- Output flange of a robot wrist: tools bolt to it, and a mitre gear turns it.
- Datum: wrist centre, distances outward.
- Tool face at 85 mm, to ISO 9409-1-40-4-M6: Ø50 spigot, Ø25 centring bore, four M6 on a 40 mm circle, one Ø6 dowel hole.
- Bearing pair 30 × 55 × 26, from 30 to 56 mm, clamped by its inner rings.
- Mitre gear: bore 12, from 14.5 to 24 mm, driven by three Ø5 pins on a 21 mm circle. Gear, spacer, shim and rings are drawn together from the inner end.
- Seal for a 40 mm shaft, at 65 to 69 mm; the fixed cap round it ends at 70.1 mm.
- Peak 50 N m about the axis and 100 N m across it.
- Needs a visible zero mark. 1,500 a year.

Everything here runs on one axis, so flange, seal track, bearing seat and gear seat are one turned piece of 42CrMo4, with the seats ground.

The standard fixes the face. The collar is 14 mm thick, so its back stands at 71 mm, 0.9 mm clear of the cap. The M6 threads are 9.5 mm deep. Their drill's full diameter stops 2 mm before the back, and its point 0.5 mm before it.

Behind it the Ø40 seal track falls in a cone to 36.8 mm. The cone leads the seal on, and its foot is the shoulder for the bearing rings. At that shoulder the shaft is 30 mm: 100,000 / 2,650 mm³ = 38 MPa.

The step to the gear's Ø12 seat lies at 24.8 mm, 0.8 mm short of the gear's back. An M6 screw in the end therefore pulls the gear on to the spacer and rings, not on to the step. The three pins bridge the gap with 50 / 0.0105 / 3 = 1.6 kN each.

CAD program (build123d, mm):

```python
"""Tool flange."""

import math
from typing import NamedTuple
from build123d import *

X, Y, Z = Vector(1, 0, 0), Vector(0, 1, 0), Vector(0, 0, 1)
PITCH = {3: 0.5, 4: 0.7, 5: 0.8, 6: 1, 8: 1.25, 10: 1.5, 12: 1.75, 16: 2, 20: 1.5, 32: 1.5}  # ISO 261 coarse; 20 and 32 are for the robot's cable glands, to EN 60423
LEAD_IN = 0.5
SEATED = 0.01  # the mean grip of a bearing on a k5 seat
SHIMMED_GAP = 0.8  # from the gear's back to the shaft's step, and from its face to the shaft's end: the end screw still clamps the rings when they are narrow or the picked shim is thin
MARK = (10, 3, 1.5)  # zero marks: length, width, depth. A pair stands in line at the zero of each axis, to set its turn count by


class Holes(NamedTuple):
    """Like holes. out points out of the metal; kind is drill, ream or tap; head is a counterbore (diameter, depth)."""
    spots: list
    out: Vector
    d: float
    depth: float
    kind: str = "drill"
    through: bool = False
    head: tuple = None


class Seat(NamedTuple):
    """A stepped bore with a lead-in: steps of (diameter, depth from the mouth)."""
    at: tuple
    out: Vector
    steps: list


def face_at(origin, out):
    """The plane through origin that looks along out."""
    return Plane(origin, x_dir=Y if abs(Vector(out).X) > 0.9 else X, z_dir=out)


def polar(r, angle, centre=(0, 0)):
    return centre[0] + r * math.cos(math.radians(angle)), centre[1] + r * math.sin(math.radians(angle))


def evenly(count, start=0):
    return tuple(start + 360 * k / count for k in range(count))


def on_face(origin, out, points):
    return [face_at(origin, out).from_local_coords(p) for p in points]


def circle_of(origin, out, diameter, angles):
    return on_face(origin, out, [polar(diameter / 2, a) for a in angles])


WRIST_L = 85
PILOT_H = 6
BEARINGS = {"6900": (10, 22, 6), "6901": (12, 24, 6), "6804": (20, 32, 7), "6906": (30, 47, 9), "NK18": (15, 26, 16), "HK1512": (15, 21, 12),
            "71901": (12, 24, 6), "7202": (15, 35, 11), "7002DB": (15, 32, 18), "7006DB": (30, 55, 26), "71914": (70, 100, 16)}
WRIST_SEAL = (40, 50, 4)
SEAL_LEAD = (36.8, 3.5)  # DIN 3760: the cone that leads a lip on to a 40 shaft, its small end and its length
TILT_NOSE = 62
MITRE_BACK = 24
MITRE_FACE = 14.5
MITRE_BORE = 12
MITRE_CIRCLE = 21
PIN = 5
FLANGE_D, FLANGE_T, FLANGE_CIRCLE, FLANGE_BORE = 50, 14, 40, (25, 6)
FLANGE_TAPS = Holes(circle_of((0, 0, WRIST_L), Z, FLANGE_CIRCLE, evenly(4, 45)), Z, 6, 9.5, "tap")
FLANGE_DOWEL = Holes([Vector(0, FLANGE_CIRCLE / 2, WRIST_L)], Z, 6, 8, "ream")
FLANGE_END_TAP = Holes([Vector(0, 0, MITRE_FACE + SHIMMED_GAP)], -Z, 6, 12, "tap")
FLANGE_MARK = Plane((FLANGE_D / 2, 0, WRIST_L - FLANGE_T + 3), Z, X)


def outline(points):
    """A polygon; a third number rounds that corner."""
    with BuildSketch() as sketch:
        Polygon(*[p[:2] for p in points], align=None)
        for p in points:
            if len(p) > 2:
                fillet(sketch.vertices().sort_by_distance((*p[:2], 0))[0], p[2])
    return sketch.sketch.face()


def slot(length, width, at=(0, 0), angle=0):
    with BuildSketch() as sketch:
        with Locations(at):
            SlotOverall(length, width, rotation=angle)
    return sketch.sketch.face()


def prism(shape, plane, start, end, mode=Mode.ADD):
    """Extrudes a flat shape from start to end along the plane's normal."""
    extrude(plane.offset(start).location * shape, end - start, dir=plane.z_dir, mode=mode)


def turn(profile, plane=Plane.XY, mode=Mode.ADD):
    """Revolves a profile of (radius, height) about the plane's normal."""
    revolve(plane.location * Plane.XZ.location * outline(profile), Axis(plane.origin, plane.z_dir), mode=mode)


def stepped(start, steps, bore=0, edge=LEAD_IN):
    """The profile of a shaft or ring from its steps of (diameter, end), with both ends chamfered; a cone has its other diameter third."""
    points, z = [], start
    for d, end, *cone in steps:
        points, z = points + [p for p in ((d / 2, z), ((cone or [d])[0] / 2, end)) if p not in points], end
    (r0, z0), (r1, z1), r = points[0], points[-1], bore / 2
    outside = [(r0 - edge, z0), (r0, z0 + edge), *points[1:-1], (r1, z1 - edge), (r1 - edge, z1)]
    return outside + ([(r + edge, z1), (r, z1 - edge), (r, z0 + edge), (r + edge, z0)] if bore else [(0, z1), (0, z0)])


def drill_depth(holes):
    """How deep the drill's full diameter goes: past a blind thread or reamed length."""
    return holes.depth + (0 if holes.through else {"drill": 0, "ream": 1, "tap": 2.5 * PITCH.get(holes.d, 0)}[holes.kind])


def drill_size(holes):
    return {"drill": holes.d, "ream": round(holes.d - 0.2, 1), "tap": round(holes.d - PITCH.get(holes.d, 0) + 0.01, 1)}[holes.kind]


def drill(*patterns):
    for holes in patterns:
        steps = ([holes.head] if holes.head else []) + [(holes.d, holes.depth)]
        if drill_depth(holes) > holes.depth:
            steps.append((drill_size(holes), drill_depth(holes)))
        profile, z = [(0, 0)], 0
        for d, depth in steps:
            profile, z = profile + [(d / 2, -z), (d / 2, -depth)], depth
        tool = Solid.revolve(Plane.XZ.location * outline(profile + [(0, -z)]), 360, Axis.Z)
        add([face_at(p, holes.out).location * tool for p in holes.spots], mode=Mode.SUBTRACT)


def bore(*seats):
    for seat in seats:
        profile, z = [(0, 0), (seat.steps[0][0] / 2 + LEAD_IN, 0)], LEAD_IN
        for d, depth in seat.steps:
            profile, z = profile + [(d / 2, -z), (d / 2, -depth)], depth
        turn(profile + [(0, -z)], face_at(seat.at, seat.out), Mode.SUBTRACT)


def cut_marks(*faces):
    for face in faces:
        prism(slot(*MARK[:2]), face, -MARK[2], 1, Mode.SUBTRACT)


MITRE_SEAT = MITRE_BORE + SEATED
MITRE_PINS = Holes(circle_of((0, 0, MITRE_BACK), Z, MITRE_CIRCLE, evenly(3)), Z, PIN, 6)  # three spring pins carry each mitre gear's torque: they give to the holes' pitch error, and leave no play
FLANGE_PROFILE = stepped(MITRE_FACE + SHIMMED_GAP, [(MITRE_SEAT, MITRE_BACK + SHIMMED_GAP), (BEARINGS["7006DB"][0] + SEATED, TILT_NOSE - PILOT_H), (SEAL_LEAD[0], TILT_NOSE - PILOT_H + SEAL_LEAD[1], WRIST_SEAL[0]), (WRIST_SEAL[0], WRIST_L - FLANGE_T), (FLANGE_D, WRIST_L)])
FLANGE_MITRE_PINS = Holes([p + Z * SHIMMED_GAP for p in MITRE_PINS.spots], -Z, PIN, 7, "ream")
FLANGE_SEAT = Seat((0, 0, WRIST_L), Z, [FLANGE_BORE])

with BuildPart() as flange:
    turn(FLANGE_PROFILE)
    bore(FLANGE_SEAT)
    drill(FLANGE_TAPS, FLANGE_DOWEL, FLANGE_END_TAP, FLANGE_MITRE_PINS)
    cut_marks(FLANGE_MARK)

result = flange.part
```
